- Lower front of a benchtop chiller. Users pull it off by hand each month to wash the air filter behind it, without tools.
- Datum, in mm: x from the middle, z above the bench, depth forward from the steel front wall.
- Front wall: air window 160 × 222 centred at (0, 165), 8.3 mm holes at (±91, 165) to locate the grille. Flat steel is free at (±60, 36) and (±94, 318). Condenser fins, 3 mm apart, fill the window from behind.
- Filter: foam, 207 × 240 × 8, centred on the window, with 8 mm holes at (±91, 165) for the grille's pegs, to be held against the wall.
- Display bezel above: 246 wide, lower edge z 341.25, face at depth 22.75.
- Side panels: front faces at depth 1.25, outer faces x ±123, lower edges z 24.
- No 12 mm finger may pass.
- It closes a mains-powered cabinet, so it must not feed a flame.
- Indoor air, 2,000 a year.

Slots, pegs, ribs and magnet seats come out of one mould, which pays at 2,000 a year. The grille is injection-moulded in flame-retardant ABS, with 2.5 mm walls and 1° of draft on its sides.

- Forty slots of 76 × 7 mm face the window. They open about 209 cm², and 7 mm stops a 12 mm finger.
- Two 8 mm pegs enter the wall's holes and carry the weight. Four bosses seat 10 × 3 mm magnets, glued in, flush against the steel, so a pull frees the grille.
- Finger notches, 38 mm high and 13 mm deep, open the upper rear corners for that pull. They let a 12 mm finger into the shell, but not into the cabinet: the steel wall and the condenser's fins, 3 mm apart, stop it.
- Three ribs end 7.5 mm from the wall and squeeze the 8 mm filter by 0.5 mm. They run beside and between the slot columns, so they block no slot.
- The shell is 21 mm deep. Its face is flush with the bezel, and its back stays 0.5 mm off the side panels, so the magnets touch first.
- Pegs and bosses are cored, which keeps thick plastic from sinking.

CAD program (CadQuery, mm):

```python
"""Grille. y runs forward from the cabinet's rear; the steel front wall (bulkhead) is at y = FRONT_OUT, 484.75."""

import cadquery as cq

HALF_W = 123
LENGTH = 486
FLOOR_Z = 24
SKIN = 1
PANEL_PLAY = 0.25  # of the side panels over the chassis, for three coats of powder
FRONT_OUT = LENGTH - SKIN - PANEL_PLAY
BEZEL_Y, BEZEL_D, BEZEL_Z, WALL, DRAFT = 486.5, 21, 341, 2.5, 1
FACE_Y = BEZEL_Y + BEZEL_D
NOTCH_H, NOTCH_D = 38, 13
AIR_AT = (0, 165)
FILTER = (207, 240, 8)
PEG_D = 8
GRILLE_PEGS = [(-91, 165), (91, 165)]
MAGNET, MAGNETS = (10, 3), [(-60, 36), (60, 36), (-94, 318), (94, 318)]


def wall(y):
    """Workplane in x and z that looks to the rear."""
    return cq.Workplane("XZ", origin=(0, y, 0))


def flank(x):
    """Workplane in y and z that looks to the right."""
    return cq.Workplane("YZ", origin=(x, 0, 0))


def front_outside(low, high, inset=0):
    """The solid that a front moulding fills; with an inset, its hollow."""
    outline = (
        cq.Sketch()
        .rect(2 * (HALF_W - inset), high - low - 2 * inset)
        .vertices()
        .fillet(4.5 - inset)
    )
    return (
        wall(BEZEL_Y)
        .center(0, (low + high) / 2)
        .placeSketch(outline)
        .extrude(inset - BEZEL_D, taper=DRAFT)
        .faces(">Y")
        .edges()
        .fillet(3.5 - inset)
    )


GRILLE_SPAN = (FLOOR_Z, BEZEL_Z - 0.25)


def bosses(body, points, end_y, d, bore):
    """Add cored bosses on the back of the front wall."""
    height = FACE_Y - WALL - end_y
    pins = wall(FACE_Y - WALL).pushPoints(points).circle(d / 2).extrude(height, taper=DRAFT / 2)
    cores = wall(end_y).pushPoints(points).circle(bore / 2).extrude(-height, taper=DRAFT / 2)
    return body.union(pins).cut(cores)


outside, hollow = front_outside(*GRILLE_SPAN), front_outside(*GRILLE_SPAN, WALL)
grille = outside.cut(hollow)

for x in (-HALF_W, HALF_W - 6):  # finger notches
    notch = (
        flank(x)
        .moveTo(BEZEL_Y + NOTCH_D, BEZEL_Z)
        .lineTo(BEZEL_Y, BEZEL_Z)
        .lineTo(BEZEL_Y, BEZEL_Z - NOTCH_H)
        .radiusArc((BEZEL_Y + NOTCH_D, BEZEL_Z), -65)
        .close()
        .extrude(6)
    )
    grille = grille.cut(notch)

slots = wall(FACE_Y).center(*AIR_AT).rarray(86, 11, 2, 20).slot2D(76, 7).extrude(WALL)
grille = grille.cut(slots)

# ribs press the filter to the bulkhead
ribs = (
    wall(FACE_Y - WALL)
    .pushPoints([(x, AIR_AT[1]) for x in (-83, 0, 83)])
    .rect(1.5, FILTER[1])
    .extrude(FACE_Y - WALL - FRONT_OUT - FILTER[2] + 0.5, taper=DRAFT / 2)
)
grille = grille.union(ribs)

grille = bosses(grille, GRILLE_PEGS, FRONT_OUT - 4, PEG_D, 4.6)
grille = bosses(grille, MAGNETS, FRONT_OUT, MAGNET[0] + 3, MAGNET[0] - 1)
pockets = wall(FRONT_OUT).pushPoints(MAGNETS).circle((MAGNET[0] + 0.25) / 2).extrude(-MAGNET[1])
grille = grille.cut(pockets)

result = grille
```
